- The ring outside the magnets of a small outrunner motor: it closes their magnetic circuit and holds them against spin.
- Heights are from the motor's mounting face.
- Inside it, 14 magnets are glued from 6 to 13 mm, on an outer diameter of 30.7 mm. Each weighs 0.27 g and sends about 1.1 T through a face 4.5 x 7 mm.
- At the top, a cap's spigot of 30.7 mm diameter enters from 13 to 14.6 mm, and its lips reach down to 12.4 mm between the magnets. The cap's 32.2 mm shoulder rests on the ring at 14.6 mm. This joint is bonded.
- Beneath it, leads pass up to 3.5 mm high.
- Speed: 33,000 rpm with no propeller fitted.
- It is exposed to outdoor air; 6,000 a year.

The ring must be magnetic, so I take mild steel and plate it with nickel against rust. It is bored and turned from tube in one chucking, which keeps inside and outside concentric at high speed.

The bore is 30.74 mm, with 0.04 mm for glue. An outside of 33.3 mm leaves a 1.28 mm wall. Half of each magnet's flux turns through it: 1.1 T x 31.5 mm² / 2 = 17 µWb. Over the ring's full 9.4 mm height that is 1.4 T, and over the magnets' 7 mm alone 1.9 T. A thinner wall would saturate.

Strength is no problem. At 33,000 rpm the ring's own hoop stress is 7,850 x 55² = 24 MPa, and the magnets add about 9 MPa.

The lower edge is at 5.2 mm, 1.7 mm above the leads. At the top, a small bevel in the bore guides the spigot in, and a 0.4 mm chamfer breaks the outer edge.

The part in OpenSCAD (millimetres):

```openscad
// Flux ring.

$fn = 96;

STATOR_OD = 28;
GLUE = 0.04;  // play in a bonded seat
MAGNET_T = 1.1;
AIR_GAP = 0.25;
BELL_D = 33.3;
RING_Z = 5.2;
RING_TOP = 14.6;
RING_CHAMFER = 0.4;
RING_LEAD = 0.3;
RING_ID = STATOR_OD + 2 * (AIR_GAP + MAGNET_T) + GLUE;

inner = RING_ID / 2;
outer = BELL_D / 2;

// A half section (radius, height), revolved about z.
rotate_extrude()
    polygon([
        [inner, RING_Z],
        [outer, RING_Z],
        [outer, RING_TOP - RING_CHAMFER],
        [outer - RING_CHAMFER, RING_TOP],
        [inner + RING_LEAD / 2, RING_TOP],
        [inner, RING_TOP - RING_LEAD]
    ]);
```
